This part carries 33 kV current through a cast epoxy insulator, from a cable connector in air to a lead in oil. Heights are from the insulator's seat on the transformer's cover.

- Top: flush with the insulator's tip at +126 mm. The connector is drawn down by an M16 screw that needs 29 mm of thread.
- The epoxy is cast directly round the part and ends at -120 mm. It is 46 mm across at both ends.
- Bottom: a 2 mm thick cable lug with an M12 eye, held by a nut 10.8 mm high. The lug must seat on metal, not on resin.
- Current 35 A, and 0.54 kA for 2 s in a fault.
- The connector's screw must not twist the part loose in the resin.
- Needed: 600 a year.

Current hardly matters here: even the thinnest section, 9.5 mm across, carries 35 A at 0.5 A/mm². The M16 thread sets the size. A 25 mm copper rod leaves 4.5 mm of wall round it, a broad contact face for the connector, and 10.5 mm of resin at the insulator's tip.

The rod is sawn from drawn bar. Its top is tapped M16, 29 mm deep. The lower end steps down to an M12 stud 20 mm long, enough for lug and nut, with a 3 mm relief so that the lug lies flat. The shoulder stands at -124 mm, 4 mm below the resin, so the nut presses copper on copper.

A 10 mm cross hole at the height of the seat fills with resin as the insulator is cast. That plug keys the rod against the connector's screw, without knurls or flats. Tin plating keeps the contact faces good.

The model, in FreeCAD:

```python
"""HV conductor. The resin fills its cross hole, which keys it against the connector's screw."""

import FreeCAD as App
import Part
from FreeCAD import Vector

EDGE = 0.5  # chamfer of turned edges
HV_TAIL = 120
HV_COLLAR = 36
CONE_L = 90
CONE_SOCKET = 29
HV_CONDUCTOR_D, HV_SHOULDER, HV_STUD_L = 25, 4, 20
RELIEF_W = 3
STUD_D, RELIEF_D = 12, 9.5
THREAD_D, PITCH = 16, 2
CROSS_HOLE_D = 10

HV_TOP, HV_FOOT = HV_COLLAR + CONE_L, -HV_TAIL - HV_SHOULDER


def drill(d, start, end):
    """A cylinder from point to point, to cut away."""
    way = end - start
    return Part.makeCylinder(d / 2, way.Length, start, way)


def tapped_hole(d, start, end, spare=3):
    """A blind thread; its core hole goes that many pitches further."""
    way = (end - start).normalize()
    core = drill(d - PITCH, start, end + way * (spare * PITCH))
    return drill(d, start, end).fuse(core)


# Half section, as radius and height
stud_r, relief_r, r = STUD_D / 2, RELIEF_D / 2, HV_CONDUCTOR_D / 2
bottom = HV_FOOT - HV_STUD_L
section = [
    (0, bottom),
    (stud_r - EDGE, bottom),
    (stud_r, bottom + EDGE),
    (stud_r, HV_FOOT - RELIEF_W),
    (relief_r, HV_FOOT - RELIEF_W),
    (relief_r, HV_FOOT),
    (r - EDGE, HV_FOOT),
    (r, HV_FOOT + EDGE),
    (r, HV_TOP - EDGE),
    (r - EDGE, HV_TOP),
    (0, HV_TOP),
    (0, bottom),
]
profile = Part.Face(Part.makePolygon([Vector(x, 0, z) for x, z in section]))
part = profile.revolve(Vector(0, 0, 0), Vector(0, 0, 1), 360)

part = part.cut(tapped_hole(THREAD_D, Vector(0, 0, HV_TOP), Vector(0, 0, HV_TOP - CONE_SOCKET)))
part = part.cut(drill(CROSS_HOLE_D, Vector(0, -60, 0), Vector(0, 60, 0)))

result = part.removeSplitter()
Part.show(result)
```
